Five of these bars, set in a moulded resin hub, switch the current in a motor's rotor. Stations run forward from the can's rear rim.

- Together form a track of 8 mm finished diameter. Two brushes, 3 mm wide and 5 mm long, run on it, centred at 8.8 mm.
- Allow for 0.1 mm to be skimmed off the radius after winding.
- Stay insulated from each other and from the 3.17 mm steel shaft. The hub's bore is 3.2 mm.
- Stay in the hub at 4,400 rpm. At the rear its outside radius is 3.7 mm. From 14.5 mm forward a band of resin, 10.9 mm across, covers the bars.
- Grip and contact one enamelled wire of 0.315 mm, which passes at 6.9 mm radius at station 17.0 mm.
- Carry 6 A at stall.
- Room at the wire: a fan with a 21.4 mm bore.
- 500,000 pieces a year.

The bar has to conduct, wear evenly under a brush and fold round a wire. Copper ETP does all of this, and the bar is stamped from 0.61 mm strip. Skimming leaves 0.51 mm at the track.

The full-width bar runs from 5.5 to 16.5 mm, and its skimmed track ends at 13.5 mm. The brush covers 6.3 to 11.3 mm, so it stays on the track. Neighbouring bars stand 0.7 mm apart. The 3 mm brush bridges that slit and never loses contact.

At the rear a 1.8 mm wide claw dives inward at 45°. Its end lies 0.7 mm below the hub's surface, so resin holds it down against the spin. It also stays about 0.5 mm outside the hub's bore. At the front the resin band does the same job.

A tang, also 1.8 mm wide, turns outward there and folds back over the wire as a hook with a 1.2 mm return leg. Its section is 1.8 x 0.61 = 1.1 mm², or 5.5 A/mm² at stall.

The part in build123d (millimetres):

```python
"""Commutator segment. A bar with a claw at the rear and a hook at the front. edge: what the trim die leaves."""

import math
from build123d import *

UP = (Align.CENTER, Align.CENTER, Align.MIN)
POLES = 5
WIRE = 0.315
CORE_Z = 20.5
COIL_BUILD = [(3.4, 0.65), (7.4, 3.5), (9.3, 3.2), (10.3, 0.3)]  # along the tooth, depth of wire on it
COMM_D, COMM_Z, SEGMENT_T, SEGMENT_TRIM, SLIT = 8, 5.1, 0.61, 0.1, 0.7
SKIM, TRACK_END_Z = 0.1, 13.5  # taken off the track once the rotor is wound
CLAW_Z = 4  # each segment's rear end dives under the resin
TANG_W, TANG_BEND, HOOK_R, HOOK_L = 1.8, 0.6, 6.9, 1.2  # its tang is a hook, folded shut over the wire
CREST_R, CREST_H = COIL_BUILD[1]
LEAD_Z = CORE_Z - CREST_H
TANG_Z = LEAD_Z + WIRE / 2 + SEGMENT_T
BAND_D = 10.9


def polar(r, degrees):
    return r * math.cos(math.radians(degrees)), r * math.sin(math.radians(degrees))


def turned(points):
    """A solid of revolution about z from (radius, z) corners; a third number rounds the corner."""
    with BuildPart() as body:
        with BuildSketch(Plane.XZ) as section:
            Polygon(*[p[:2] for p in points], align=None)
            for r, z, radius in (p for p in points if len(p) == 3):
                fillet(section.vertices().sort_by_distance((r, z, 0))[0], radius)
        revolve(axis=Axis.Z)
    return body.part


def make_ring(outside, bore, length):
    with BuildPart() as ring:
        Cylinder(outside / 2, length, align=UP)
        Hole(bore / 2)
    return ring.part


def segment_form(t):
    """The room inside the segments' outer face as pressed (t = 0) or inside the back of their copper (t = SEGMENT_T)."""
    r, z, knee = COMM_D / 2 + SKIM - t, TANG_Z - SEGMENT_T + t, COMM_Z + t * math.tan(math.pi / 8)
    return turned([(0, knee - r), (r, knee, 1.1 - t), (r, z, TANG_BEND + t), (2 * HOOK_R, z), (2 * HOOK_R, TANG_Z + 3), (0, TANG_Z + 3)])


edge = 0
folded = True
skimmed = True

apex, start, end = (SLIT / 2 - edge) / math.sin(math.pi / POLES), COMM_Z + 0.4 - edge, TANG_Z - SEGMENT_T - TANG_BEND - SEGMENT_TRIM + edge
reach = HOOK_R if folded else HOOK_R + math.pi * (WIRE + SEGMENT_T) / 2 + HOOK_L
with BuildPart() as segment:
    add(segment_form(0))
    add(segment_form(SEGMENT_T), mode=Mode.SUBTRACT)
    with BuildSketch(Plane.YZ):
        with Locations((0, start)):
            Rectangle(COMM_D, end - start, align=(Align.CENTER, Align.MIN))
        with Locations((0, CLAW_Z - edge)):
            Rectangle(TANG_W + 2 * edge, TANG_Z, align=(Align.CENTER, Align.MIN))
    extrude(amount=reach + edge, mode=Mode.INTERSECT)
    with BuildSketch():
        Polygon((apex, 0), *[Vector(apex, 0) + polar(2 * reach, side * 180 / POLES) for side in (-1, 1)], align=None)
    extrude(amount=TANG_Z, mode=Mode.INTERSECT)
    if skimmed:
        add(make_ring(BAND_D, COMM_D, TRACK_END_Z), mode=Mode.SUBTRACT)
    if folded:
        with BuildSketch(Plane.XZ):
            with Locations((HOOK_R, LEAD_Z)):
                Circle(WIRE / 2 + SEGMENT_T)
                Circle(WIRE / 2, mode=Mode.SUBTRACT)
                Rectangle(HOOK_R, HOOK_R, align=(Align.MAX, Align.CENTER), mode=Mode.SUBTRACT)
            with Locations((HOOK_R, LEAD_Z - WIRE / 2)):
                Rectangle(HOOK_L, SEGMENT_T, align=Align.MAX)
        extrude(amount=TANG_W / 2, both=True)

result = segment.part
```
